Please design the piece that joins a toy quadcopter's propeller to its rotor shaft. It turns at 4,500 rpm and passes on 10.5 mN m at peak and 0.63 N of lift. Propellers break and get changed by the user; this piece stays on the shaft.

Heights are from the top face of the upper bearing, with the rotor lifting. The steel shaft is 2.5 mm across and knurled from 0.4 mm up, and ends at 6 mm. The bearing's inner ring is 4 mm across outside; the outer ring stands still. The rotor floats down by 0.4 mm at rest and may then lie on the inner ring only.

The propeller's hub is 7.4 mm across and starts at 5.5 mm. It has a hexagon socket, 8.6 mm deep, that narrows from 4.5 to 4.34 mm across flats, and above it a seat at 15.6 mm for a 1.7 x 6 self-tapping screw.

Quantity: 200,000 a year.

The piece has to grip steel for good and take a screw many times. Acetal does both, and it is injection moulded.

The bore is 2.45 mm, 0.05 mm tight on the knurl. It bottoms on the shaft's end, so the press sets the height without a gauge. The foot then stands 0.4 mm above the bearing in flight. It is 4 mm across, so at rest it lies on the inner ring and clears the outer one.

Above the foot the body widens to 6.8 mm, which gives the grip a 2.2 mm wall and the propeller a shoulder at 5.5 mm.

A hexagon, 4.4 mm across flats and 8.5 mm high, drives the propeller, so the screw only holds it down. The hexagon tapers slightly and is chamfered on top, so the hub slips on easily. Its 1.35 mm pilot is 5.5 mm deep and leaves 2.5 mm solid above the shaft.

CAD program (CadQuery, mm):

```python
"""Propeller adapter. The top face of the upper bearing is at z = 58 (TOWER_TOP), with the rotor lifting."""

import math
import cadquery as cq

PILOT = 1.35
TOWER_TOP = 58
SHAFT_TOP = 64
ADAPTER_BORE = 2.45
END_FLOAT = 0.4
ADAPTER_D, HUB_LOW, HEX_FLATS, HEX_TOP = 6.8, 63.5, 4.4, 72


def polar(radius, degrees):
    return radius * math.cos(math.radians(degrees)), radius * math.sin(math.radians(degrees))


def hexagon(flats):
    return [polar(flats / math.sqrt(3), 30 + 60 * k) for k in range(6)]


low, r = TOWER_TOP + END_FLOAT, ADAPTER_D / 2

hub = (
    cq.Workplane("XZ")
    .polyline([(0, low), (2, low), (2, low + 0.3), (r - 0.3, low + 0.6), (r - 0.1, low + 0.9), (r, HUB_LOW), (0, HUB_LOW)])
    .close()
    .revolve(360, (0, 0, 0), (0, 1, 0))
)

grip = (
    cq.Workplane("XY", origin=(0, 0, HUB_LOW))
    .polyline(hexagon(HEX_FLATS)).close()
    .workplane(offset=HEX_TOP - 0.4 - HUB_LOW)
    .polyline(hexagon(HEX_FLATS - 2 * 0.08)).close()
    .workplane(offset=0.4)
    .polyline(hexagon(HEX_FLATS - 2 * 0.48)).close()
    .loft(ruled=True)
)

bore = cq.Workplane("XY", origin=(0, 0, low)).circle(ADAPTER_BORE / 2).extrude(SHAFT_TOP - low)
pilot = cq.Workplane("XY", origin=(0, 0, HEX_TOP)).circle(PILOT / 2).extrude(-5.5)

adapter = hub.union(grip).cut(bore).cut(pilot)
adapter = adapter.faces("<Z").edges(cq.selectors.RadiusNthSelector(0)).chamfer(0.3)
adapter = adapter.faces(">Z").edges("%CIRCLE").chamfer(0.3)

result = adapter
```
